- Function: hang a lifter's tilting beam on its pivot, stop it upright and after 90 degrees, and let a bolt lock it there.
- Datum: pivot axis with the beam upright; x to the operator, z up. To go flat, the beam's lower edge swings towards the operator.
- Beam: two 40 mm square tubes centred at (-44, -12) and (-44, -92), welded to the lug.
- Pivot: two flanged bushes, 26 mm outside, each 6.5 mm long behind its flange, pressed in from both sides; up to 7.9 kN.
- Fixed stop block: x = 59.5 to 83.5, z = ±7.5. It takes up to 3.3 kN upright and 6.6 kN flat.
- Fixed 16 mm locking bolt at (0, 40), up to 7.8 kN.
- Fixed crossbar: underside at z = 70.6.
- The fork is 27 mm wide inside, and each bush flange takes 3 mm of it.
- Seats can't be bored after welding. 120 a year.

Every function acts in the plane of the tilt, so one profiled plate can do them all. It is 15 mm S355, laser-cut, which takes both 6.5 mm bushes and leaves 3 mm of play beside each flange.

A round sector of 58 mm radius turns past the stop block with 1.5 mm clearance. It holds two 18 mm holes, 40 mm from the axis and a quarter turn apart, one for each locked position. The 2 mm over the bolt allows about 1.4 degrees of play either way.

A short horn reaches 66 mm out and lands on top of the block when upright. It stands only 8.5 mm out of the sector, so it hardly bends. Its corner passes about 1 mm under the crossbar, which leaves no room for a longer one. When flat, the lug's straight front edge meets the block from below.

Cut-outs with 0.6 mm of play fit round the tubes. The 26 mm seat is bored in the loose plate, and a bar lines both lugs up for welding.

CAD program (FreeCAD, mm):

```python
"""Pivot lug. Its horn meets the stop block when the panel is upright, its front edge when it is flat.

Drawn upright with x to the operator, y up and the thickness along z; the pivot axis is at x = 84.5, y = 52.
"""

import math
import FreeCAD as App
import Part
from FreeCAD import Vector

THIN = 6
THICK = 15
MOUNT_N = 9.5
SADDLE_T = 5
TUBE = 40
TUBE_R = 5
TUBE_U = 40
BACK_N = MOUNT_N + THIN + SADDLE_T
FRONT_N, TUBE_N = BACK_N + TUBE, BACK_N + TUBE / 2
SEAT_PLAY = 0.6  # weld gap beside a tube in a lug
PIVOT_N, PIVOT_U = FRONT_N + 24, 52
PIN_SEAT = 26
LEAD_IN = 0.5
SECTOR_R, LOCK_R, SECTOR_HOLE = 58, 40, 18  # locking sector of the lug
HORN_R = 66
HORN_H = 14


def tangent(point, centre, radius, side):
    """Where a line from point touches a circle, passing it on the left (1) or on the right (-1)."""
    turn = math.atan2(point[1] - centre[1], point[0] - centre[0]) - side * math.acos(radius / math.dist(point, centre))
    return centre[0] + radius * math.cos(turn), centre[1] + radius * math.sin(turn)


def mouths(piece, *diameters):
    """The rims of a piece's holes of these sizes."""
    return [e for e in piece.Edges if isinstance(e.Curve, Part.Circle) and e.isClosed() and round(2 * e.Curve.Radius, 2) in diameters]


SECTOR_HOLES = [(PIVOT_N, PIVOT_U + LOCK_R), (PIVOT_N + LOCK_R, PIVOT_U)]  # upright, flat


def tube_seats():
    """What a lug leaves free for the two beam tubes."""
    seats = []
    width = TUBE + SEAT_PLAY
    for u in (TUBE_U, -TUBE_U):
        seat = Part.makeBox(TUBE, width, THICK, Vector(TUBE_N - TUBE / 2, u - width / 2, 0))
        corners = [e for e in seat.Edges if e.BoundBox.ZLength > THICK / 2]
        seats.append(seat.makeFillet(TUBE_R - 1, corners))
    return seats


def rim(angle):
    """The point of the sector's rim at this angle."""
    return Vector(PIVOT_N + SECTOR_R * math.cos(angle), PIVOT_U + SECTOR_R * math.sin(angle), 0)


def rim_arc(start, end):
    """The sector's rim between two angles."""
    return Part.Arc(rim(start), rim((start + end) / 2), rim(end)).toShape()


centre, edge, top = (PIVOT_N, PIVOT_U), PIVOT_N - THICK / 2, TUBE_U + TUBE / 2
heel = (BACK_N + TUBE_R + 1, top + 10)
touch = tangent(heel, centre, SECTOR_R, 1)

# angles where the rim meets the front edge, the horn and the line to the heel
horn_low = math.asin(THICK / 2 / SECTOR_R)
horn_high = math.asin((THICK / 2 + HORN_H) / SECTOR_R)
front = -math.pi / 2 - horn_low
back = math.atan2(touch[1] - PIVOT_U, touch[0] - PIVOT_N)

body = Part.makePolygon([
    rim(back),
    Vector(heel[0], heel[1], 0),
    Vector(heel[0], -TUBE_U, 0),
    Vector(FRONT_N, -TUBE_U, 0),
    Vector(FRONT_N, TUBE_R - top, 0),
    Vector(FRONT_N + 8, TUBE_R - top, 0),
    Vector(edge, -TUBE_U, 0),
    rim(front),
])
horn = Part.makePolygon([
    rim(horn_low),
    Vector(PIVOT_N + HORN_R, PIVOT_U + THICK / 2, 0),
    Vector(PIVOT_N + HORN_R, PIVOT_U + THICK / 2 + HORN_H, 0),
    rim(horn_high),
])
outline = Part.Wire(body.Edges + [rim_arc(front, horn_low)] + horn.Edges + [rim_arc(horn_high, back)])
lug = Part.Face(outline).extrude(Vector(0, 0, THICK))

for seat in tube_seats():
    lug = lug.cut(seat)
lug = lug.cut(Part.makeCylinder(PIN_SEAT / 2, THICK, Vector(PIVOT_N, PIVOT_U, 0)))
for x, y in SECTOR_HOLES:
    lug = lug.cut(Part.makeCylinder(SECTOR_HOLE / 2, THICK, Vector(x, y, 0)))
lug = lug.removeSplitter()
lug = lug.makeChamfer(LEAD_IN, mouths(lug, PIN_SEAT, SECTOR_HOLE))

result = lug
Part.show(result)
```
